On each side of a power wheelchair a gearmotor with its drive wheel sits on top of a suspension arm, a steel tube 20 mm wide with a flat top, and this part joins the two. With the origin on the arm's centre line below the wheel axle, the gearbox foot has four tapped M8 holes at 16 mm behind and 45 mm ahead, each 22 mm outboard and 55 mm inboard; the foot itself reaches from 30 mm behind to 60 ahead, and from 35 mm outboard to 84 inboard. The wheel stands 95 mm outboard and pushes up with 600 N, or 1,200 N over a sill, and the drive torque peaks at 60 N m. Screws go in from below, in road dirt. One design serves both sides, 800 a year.

Because the wheel hangs 95 mm outboard, the gearbox tries to roll off the arm: its outer screws pull up and its inner edge presses down. A flat plate welded along the arm carries both.

At 1,200 N the inner edge presses with about 980 N. The 5 mm plate then sees about 200 MPa beside its large hole, against a yield of 355 for S355. Mild steel would leave little in hand.

It is laser cut, 85 × 102 mm, so it stays inside the gearbox foot. The centres of the four 9 mm holes lie at least 12 mm from the edges. The outer pair sits 12 mm from the arm's side, so an M8 hexagon head clears the tube. A 42 mm hole between the inner screws and the arm takes out 54 g. All holes go straight through, so the plate turned over fits the other side. It is powder coated with the arm.

The model, in OpenSCAD:

```openscad
// Motor plate, as it lies on the left side. x is forward from the wheel axle, y outboard from the
// chair's middle, so the arm's centre line is y = 190; the underside, which lies on the arm, is z = 0.

$fn = 96;

PLATE = 5;
CLEAR_8 = 9;           // clearance holes
GEARBOX_XS = [-30, 60];
GEARBOX_YS = [106, 225];
GEARBOX_SCREWS = [for (x = [-16, 45], y = [135, 212]) [x, y]];

eps = 0.01;

module oblong(x0, x1, y0, y1, radius) {
    offset(r = radius)
        offset(delta = -radius)
            translate([x0, y0])
                square([x1 - x0, y1 - y0]);
}

thick = PLATE;
holes = concat([for (p = GEARBOX_SCREWS) [p[0], p[1], CLEAR_8]], [[15, 154, 42]]);

difference() {
    linear_extrude(height = thick)
        oblong(GEARBOX_XS[0] + 2, GEARBOX_XS[1] - 3, GEARBOX_SCREWS[0][1] - 12, GEARBOX_YS[1], 8);

    for (h = holes)
        translate([h[0], h[1], -eps])
            cylinder(d = h[2], h = thick + 2 * eps);
}
```
